Where a quadcopter's arm meets the frame, this post passes through the tube and joins the plates above and below it, stopping the tube from sliding or turning. The plates are 2 mm thick and held 32 mm apart by the tube and its saddles; an M4 x 10 screw comes through each plate, and when both are tight the stack should be squeezed by 0.1 to 0.2 mm and no more. The tube's holes are 7.1 mm, the saddles have hexagon holes 6.2 mm across flats that can hold the post against turning, the pull in flight reaches 140 N, and 8,000 are needed a year.

Hexagon bar, 6 mm across flats, suits both neighbours as it comes. It drops into the 6.2 mm keys, and its 6.93 mm corners pass the 7.1 mm holes. Only the ends need work: the bar is sawn, faced and tapped. Stainless 303 cuts freely and needs no coating.

The length does the main job. At 31.85 mm the post is 0.15 mm shorter than the stack, so the screws squeeze the tube by that much and then seat on steel. Further tightening cannot crush it.

Each end is tapped M4 for 10 mm. The screws reach about 8 mm in, so they never bottom. The drilling stops 13 mm deep, which leaves a solid middle.

Beside the thread about 19 mm² of steel remains, and 140 N puts under 8 MPa on it. The ends are chamfered to a 5.9 mm face, which leads the post into the saddles.

CAD program (build123d, mm):

```python
"""Pillar. Pins the tube between its clamp halves, and limits how far the screws squeeze it."""

from build123d import *

PLATE_GAP = 32
PILLAR_AF = 6
PILLAR_FACE_D = 5.9
PILLAR_THREAD = 10
PILLAR_DRILLED = 13
ROOT_SQUEEZE = 0.15
PILLAR_L = PLATE_GAP - ROOT_SQUEEZE


def half_section(*points):
    """The face of a round piece's half section (radius, z), ready to revolve about z."""
    return Face(Wire.make_polygon([(r, 0, z) for r, z in points]))


with BuildPart() as pillar:
    with BuildSketch():
        RegularPolygon(PILLAR_AF / 2, 6, major_radius=False)
    extrude(amount=PILLAR_L / 2, both=True)
    rim, end = PILLAR_FACE_D / 2, PILLAR_L / 2
    revolve(half_section((0, -end), (rim, -end), (rim + 1, 1 - end), (rim + 1, end - 1), (rim, end), (0, end)), Axis.Z, mode=Mode.INTERSECT)
    point = PILLAR_DRILLED + 0.6
    for face in (Plane.XY.offset(-PILLAR_L / 2), Plane((0, 0, PILLAR_L / 2), z_dir=(0, 0, -1))):
        tapped = half_section((0, 0), (2, 0), (2, PILLAR_THREAD), (1.65, PILLAR_THREAD), (1.65, PILLAR_DRILLED), (0, point))
        revolve(face * tapped, Axis.Z, mode=Mode.SUBTRACT)

result = pillar.part
```
